An outdoor high-voltage switch has push-pull rods whose length is set by turning them. This part is the threaded end of the fork or eye at the right-hand end of each rod.

- Takes a rod with a right-hand M16 thread. The rod passes right through.
- Datum: the rod's axis. In a fork, two plates 4 mm thick and 26 wide lie parallel, their inner faces 12 mm either side of the axis. In an eye, a single plate 6 mm thick and 30 wide has its face 12 mm from the axis.
- The part is joined permanently to these plates, which overlap it by 14 mm (fork) or 15 mm (eye).
- An M16 lock nut, 24 mm across flats, tightens against its outer end and must not touch the plates.
- Load: 560 N, push or pull.
- Rain and frost.
- 1,500 a year.

The plates want flat faces 24 mm apart, and hexagon bar 24 across flats already has them. The part is sawn from S235 bar, which welds well, then faced, drilled and tapped M16 right through on the lathe. The same piece serves fork and eye: two opposite flats take the fork's plates, one flat takes the eye's.

It is 16 mm long. The plates cover 14 or 15 of that, so the end face stands 1 to 2 mm proud of them. This matters because the lock nut's corners reach 13.9 mm from the axis, over the ends of plates that begin at 12; a flush nut would jam on the plates instead of the thread. A thread as long as its diameter is ample for 560 N. The hexagon's corners are chamfered at both ends. It is hot-dip galvanised together with its fork or eye. The zinc clogs the thread, so it is tapped again afterwards, oversize to 6AZ, because the rod's thread carries zinc too.

The model, in build123d:

```python
"""Rod nut."""

from math import sqrt
from build123d import *

HEXAGON = {6: (10, 4, 5.2), 8: (13, 5.3, 6.8), 10: (16, 6.4, 8.4), 12: (18, 7.5, 10.8), 16: (24, 10, 14.8)}  # flats, head, nut
ROD_D = 16
ROD_NUT_L = 16
ROD_NUT_AF = HEXAGON[ROD_D][0]


def half_section(*points):
    """Half the section of a turned piece, as (radius, z)."""
    with BuildSketch(Plane.XZ) as section:
        with BuildLine():
            Polyline(*points, close=True)
        make_face()
    return section.sketch


def hexagon(flats, high):
    corner = flats / sqrt(3)
    edge = 0.8 * (corner - flats / 2)
    with BuildPart() as p:
        with BuildSketch():
            RegularPolygon(corner, 6)
        extrude(amount=high)
        revolve(half_section((0, 0), (flats / 2 - 0.1, 0), (corner + 0.1, edge), (corner + 0.1, high - edge), (flats / 2 - 0.1, high), (0, high)), Axis.Z, mode=Mode.INTERSECT)
    return p.part


with BuildPart() as p:
    add(hexagon(ROD_NUT_AF, ROD_NUT_L))
    Hole(ROD_D / 2)  # tapped M16

result = p.part
```
